A cabinet door must stop at 100° without hitting anything. The part turns with the door and meets a fixed post.

Datum: the hinge axis, with the door closed.

- Fixed post: 12 mm diameter, 111 mm along the door and 15 mm inward. It ends 9 mm above the upper face of the door's lower flange.
- The part is welded to that flange, whose flat runs from 5 mm outward to 7 mm inward of the axis.
- It must pass the post freely from 0 to 100°.
- Load: someone pushes the open door with 100 N, 575 mm from the hinge.
- The same part must serve left and right doors.
- 120 a year.

Everything here turns about the hinge, so the part is a flat quadrant drawn around it. S235 plate 5 mm thick is laser cut with no bends. Turned over, it fits the other door.

The post's centre is 112 mm from the hinge, so its near side is at 106 mm. The arc's outer radius is 104 mm, which leaves 2 mm while the door swings. A hook then reaches out to 122 mm. Its edge starts at 110.8°: 100° of swing, 7.7° for the post's position and 3.1° for its radius.

The push gives 100 × 575/112 = 513 N at the hook. Where the arc leaves the foot it is 44 mm wide, and the lever is about 141 mm. The stress is 513 × 141/1,613 = 45 MPa.

The foot is a 10 mm wide strip that runs out to 150 mm. It stays 1 mm inside each edge of the flange's flat and gives a long weld.

CAD program (CadQuery, mm):

```python
"""Door stay. A quadrant about the hinge, welded to the door's lower flange; its hook meets the stay post."""

import math
import cadquery as cq

SHEET = 2
BEND_R = 2
DOOR_T = 16
HINGE_IN = 9
DOOR_SWING = 100
STAY_R, STAY_T, STAY_FOOT, STAY_POST_AT, STAY_POST = (60, 104, 122), 5, 150, (111, 15), (12, 14)  # from the hinge: along the door, and inward


def polar(r, degrees):
    return r * math.cos(math.radians(degrees)), r * math.sin(math.radians(degrees))


(inner, outer, hook), (x, y) = STAY_R, STAY_POST_AT
root, flange = SHEET + BEND_R + 1 - HINGE_IN, DOOR_T - HINGE_IN - 1
meets = DOOR_SWING + math.degrees(math.atan2(y, x) + math.asin(STAY_POST[0] / 2 / math.hypot(x, y)))
end = meets + 12

quadrant = (
    cq.Workplane("XY")
    .moveTo(*polar(outer, 0))
    .threePointArc(polar(outer, meets / 2), polar(outer, meets))
    .lineTo(*polar(hook, meets))
    .threePointArc(polar(hook, (meets + end) / 2), polar(hook, end))
    .lineTo(*polar(inner, end))
    .threePointArc(polar(inner, end / 2), polar(inner, 0))
    .close()
    .extrude(STAY_T / 2, both=True)
)
foot = cq.Workplane("XY", origin=(inner - 20, root, 0)).box(
    STAY_FOOT - inner + 20, flange - root, STAY_T, centered=(False, False, True)
)

result = quadrant.union(foot)
```
